This hollow shaft carries the turning column of a bench robot and lets eleven cables of up to 3 mm rise through its middle, where a nylon liner of 18 mm bore is pressed into each end. Measured down from the turntable's underside, a toothed pulley of 40 mm bore sits at 18 to 46 mm with its set screw at 32.5, two 7008 bearings (40 mm bore) at 46 to 61 and 91 to 106, a 30 mm spacer of 40.2 mm bore between their inner rings, a 5 mm ring below them, and an M40 x 1.5 locknut from 111 to 120. The turntable has a 30 mm register bore and four M6 screws on a 40 mm square, and an 8 mm stop pin must stand out radially at 12.5 mm. The shaft takes 81 N m of tipping, turns through 345° and is needed 150 times a year.

Tipping and bearing fits settle this part. I turn it from C45 in one piece, with a 74 mm flange for the turntable screws and the stop pin. The flange's lower shoulder presses on the pulley, so the locknut clamps pulley, bearings, spacer and ring in one stack.

The bore is 20 mm, and 18 mm inside the liners, which keep its edges off the cables. The cables fill at most 31% of the liners, which leaves them room to twist. With 40 mm outside, the section above the upper bearing sees 81,000 / 5,890 = 14 MPa.

Both bearing seats are 40.01 mm and are ground in one chucking so that they run true to each other. A 2 mm cone leads up to each seat from 39.2 mm, and between the seats the shaft stays at 39.2 mm, so the upper bearing slides freely there after it has passed the lower seat. A 37.6 mm relief ends the thread. A milled flat takes the pulley's set screw, so its burr cannot lock the pulley on. A 5 mm high spigot centres the turntable. The steel is blackened.

CAD program (CadQuery, mm):

```python
"""Spindle. Hollow for the cables; k5 seats for two 7008 bearings, and M40 x 1.5 for a KM8 nut. z points up from the bench; the turntable's underside lies at TABLE_Z."""

import cadquery as cq

PRESS = 0.02  # holes for m6 dowels are reamed so much under size
TOWER_Z = 130
SPINDLE_D = 40
SPINDLE_BORE = 20
BEARING_W = 15
SPACER_H = 30
SPINDLE_SEAT = SPINDLE_D + 0.01
SPINDLE_RELIEF = 37.6
SPINDLE_FLAT = 19
SEAT_Z, NUT_RING = TOWER_Z - 2 * BEARING_W - SPACER_H, 5
NUT_Z = SEAT_Z - NUT_RING
WAIST_D, WAIST_CONE, WAISTS = 39.2, 2, [(NUT_Z - 2, SEAT_Z - 2), (SEAT_Z + BEARING_W + 3, TOWER_Z - BEARING_W - 3)]  # a lead-in before each bearing seat
FLANGE_Z = 158
FLANGE_D = 74
TABLE_Z = 176
SPIGOT_D = 30
STOP_D = 8
STOP_Z = 163.5
HUB_SCREW_Z = 143.5


def turned(start, steps, bore, edge):
    """A round body along z, from start through steps of (diameter, end), with its end corners chamfered."""
    starts = [start] + [z for _, z in steps]
    corners = [(d / 2, z) for (d, z1), z0 in zip(steps, starts) for z in (z0, z1)]
    (r0, z0), (r1, z1) = corners[0], corners[-1]
    points = [
        (bore / 2, z0),
        (r0 - edge, z0),
        (r0, z0 + edge),
        *corners[1:-1],
        (r1, z1 - edge),
        (r1 - edge, z1),
        (bore / 2, z1),
    ]
    return cq.Workplane("XZ").polyline(points).close().revolve(360, (0, 0, 0), (0, 1, 0))


steps = [(SPINDLE_D, NUT_Z - 2), (SPINDLE_RELIEF, NUT_Z + 1), (SPINDLE_SEAT, FLANGE_Z), (FLANGE_D, TABLE_Z), (SPIGOT_D - 0.04, TABLE_Z + 5)]
spindle = turned(NUT_Z - 12, steps, SPINDLE_BORE, 1)

for low, high in WAISTS:
    waist = (
        cq.Workplane("XZ")
        .polyline([(SPINDLE_SEAT / 2, low), (SPINDLE_SEAT / 2, high), (WAIST_D / 2, high - WAIST_CONE), (WAIST_D / 2, low + WAIST_CONE)])
        .close()
        .revolve(360, (0, 0, 0), (0, 1, 0))
    )
    spindle = spindle.cut(waist)

flat = cq.Workplane("XY", origin=(SPINDLE_FLAT, 0, HUB_SCREW_Z)).box(SPINDLE_D - SPINDLE_FLAT, 20, 10, centered=(False, True, True))
stop_hole = cq.Workplane("YZ", origin=(FLANGE_D / 2, 0, STOP_Z)).circle((STOP_D - PRESS) / 2).extrude(-18)
table_screws = cq.Workplane("XY", origin=(0, 0, TABLE_Z)).rarray(40, 40, 2, 2).circle(6 / 2).extrude(FLANGE_Z - TABLE_Z)

result = spindle.cut(flat).cut(stop_hole).cut(table_screws)
```
